- One of two arms that carry a trainer's foot frame on the flexion shaft. Measure from the shaft's axis, along the arm.
- Shaft: a 14 mm square, held by an end washer 22 across and 4 thick. The washer must not stand out, since the patient's foot moves beside it.
- Foot frame: a flat tongue, 26 wide and 6 thick, lies on the drive's side of this arm. At the shortest setting it starts at 19 mm and thickens to 10 at 74.5.
- The tongue must move out by 20 mm in steps of 10, and be locked by hand. It has an M6 thread at 26 mm (shortest setting) for a knob on the foot's side.
- A cam of 15 mm radius lies against the arm on the drive's side.
- Loads: 52 N m about the shaft. The foot's 500 N acts off to one side, so this arm takes 1.1 kN outward.
- 100 a year.

The tongue needs a guide for the torque and a positive lock for the thrust. I mill both into one 10 mm bar of 42CrMo4.

A channel 26.1 wide and 6 deep starts at 18.5 mm. Its walls run to 58 mm and pass the 52 N m to the tongue; the 4 mm floor goes on to 74, just short of the frame's thick part.

The knob's stud runs in a 6.1 mm slot. On the foot's side three 60 degree seats, at 26, 36 and 46 mm, take a cone under the knob. At 26 and 36 mm the slot cuts away the side of the seat that faces the thrust, so the cone bears 40 degrees to either side of it. Without friction, 1.1 kN then tries to lift the cone with 1.1 x tan 30 / cos 40 = 0.83 kN; a knob turned with 1.5 N m presses it down with about 0.8, since the cone rubs in its seat as it turns. The cone still can't climb out: its stud is screwed into the tongue, which lies under the floor, so more lift only pulls on the stud, and 0.83 kN is 41 MPa in an M6. But the thrust also bends the stud, at every seat. The push on the cone's rim is square to its flank and meets the stud's axis 4 + 4.75 x tan 30 = 6.7 mm above the tongue. Without friction that is 1.1 x 6.7 = 7.4 N m, or about 700 MPa in the thread's core. A knob's usual stud, of class 5.8, yields at about 400, so this knob must have one of class 10.9, which yields at 900. Friction alone would not hold 1.1 kN safely.

The end washer sits flush in a recess 4 deep. Round the square the hub has 14 mm radius, which leaves 4 mm at the corners. The square is broached, and chrome protects the bare, sliding faces.

The model, in FreeCAD:

```python
"""Inner crank."""

import math
import FreeCAD as App
import Part
from FreeCAD import Vector

SOLE_TRAVEL = (0, 20)
SOLE_STEP = 10
SQUARE_HOLE = 14.04
WASHER_D, WASHER_T = 22, 4  # on the shafts' ends
ARM_T = 10
CRANK_R = 14
CRANK_W = 34
TONGUE_T = 6
INNER_ARM = (26, 58)
TONGUE_X, CRANK_END = 19, 74  # both tongues bear on their cranks between the same two ends; greased, the frame slides when the footplate is pulled or pushed
SEAT_D = 9.5
SEAT_ANGLE = 60
CHANNEL_W, KNOB_SLOT = 26.1, 6.1


def block(x0, x1, y0, y1, z0, z1):
    return Part.makeBox(x1 - x0, y1 - y0, z1 - z0, Vector(x0, y0, z0))


def outline(corners):
    """A face from corners (x, y), or (x, y, radius)."""
    points = [Vector(corner[0], corner[1], 0) for corner in corners]
    ends, arcs = [], []
    for i, (x, y, *radius) in enumerate(corners):
        p = points[i]
        if not radius:
            ends.append((p, p))
            arcs.append([])
            continue
        r = radius[0]
        before = (points[i - 1] - p).normalize()
        after = (points[(i + 1) % len(points)] - p).normalize()
        half_angle = before.getAngle(after) / 2
        length = r / math.tan(half_angle)
        start, end = p + before * length, p + after * length
        middle = p + (before + after).normalize() * (r / math.sin(half_angle) - r)
        ends.append((start, end))
        arcs.append([Part.Arc(start, middle, end).toShape()])
    edges = []
    for arc, a, b in zip(arcs, ends, ends[1:] + ends[:1]):
        edges += arc + [Part.LineSegment(a[1], b[0]).toShape()]
    return Part.Face(Part.Wire(edges))


def oblong(x0, x1, y0, y1, r):
    return [(x0, y0, r), (x1, y0, r), (x1, y1, r), (x0, y1, r)]


def both_sides(half):
    """Corners of an outline that is symmetric about x, from those on its +y side."""
    return half + [(x, -y, *radius) for x, y, *radius in half[::-1] if y]


def square_hole(z0, z1):
    return block(-SQUARE_HOLE / 2, SQUARE_HOLE / 2, -SQUARE_HOLE / 2, SQUARE_HOLE / 2, z0, z1)


SEAT_SLOPE = math.tan(math.radians(SEAT_ANGLE / 2))
CHANNEL_X = TONGUE_X + SOLE_TRAVEL[0] - 0.5


def crank_lever():
    lever = outline(both_sides([(0, CRANK_R), (CHANNEL_X - 8, CRANK_R, 8), (CHANNEL_X - 2, CRANK_W / 2, 3), (CRANK_END, CRANK_W / 2, 1.5)]))
    top, bottom = Vector(0, CRANK_R, 0), Vector(0, -CRANK_R, 0)
    round_end = Part.Face(Part.Wire([
        Part.Arc(top, Vector(-CRANK_R, 0, 0), bottom).toShape(),
        Part.LineSegment(bottom, top).toShape(),
    ]))
    up = Vector(0, 0, ARM_T)
    return lever.extrude(up).fuse(round_end.extrude(up)).removeSplitter()


def crank_channel():
    return outline(oblong(CHANNEL_X, CRANK_END + 5, -CHANNEL_W / 2, CHANNEL_W / 2, 3.5))


def knob_seats(arm):
    return [arm[0] + depth for depth in range(SOLE_TRAVEL[0], SOLE_TRAVEL[1] + 1, SOLE_STEP)]


def knob_slot(arm):
    x0, x1, r = arm[0] + SOLE_TRAVEL[0], arm[0] + SOLE_TRAVEL[1], KNOB_SLOT / 2
    return Part.Face(Part.Wire([
        Part.LineSegment(Vector(x0, -r, 0), Vector(x1, -r, 0)).toShape(),
        Part.Arc(Vector(x1, -r, 0), Vector(x1 + r, 0, 0), Vector(x1, r, 0)).toShape(),
        Part.LineSegment(Vector(x1, r, 0), Vector(x0, r, 0)).toShape(),
        Part.Arc(Vector(x0, r, 0), Vector(x0 - r, 0, 0), Vector(x0, -r, 0)).toShape(),
    ]))


arm = INNER_ARM

part = crank_lever()
part = part.cut(crank_channel().extrude(Vector(0, 0, TONGUE_T)))
part = part.cut(block(arm[1], CRANK_END + 1, -CRANK_W, CRANK_W, 0, TONGUE_T))
part = part.cut(knob_slot(arm).extrude(Vector(0, 0, ARM_T)))
part = part.cut(square_hole(0, ARM_T))
part = part.cut(Part.makeCylinder((WASHER_D + 0.2) / 2, WASHER_T, Vector(0, 0, ARM_T - WASHER_T)))
for x in knob_seats(arm):
    seat = Part.makeCone(SEAT_D / 2 - (ARM_T - TONGUE_T) * SEAT_SLOPE, SEAT_D / 2, ARM_T - TONGUE_T, Vector(x, 0, TONGUE_T))
    if x == arm[0] + SOLE_TRAVEL[1]:
        seat.rotate(Vector(x, 0, 0), Vector(0, 0, 1), 180)  # the cone's seam falls in the slot
    part = part.cut(seat)

result = part.removeSplitter()
Part.show(result)
```
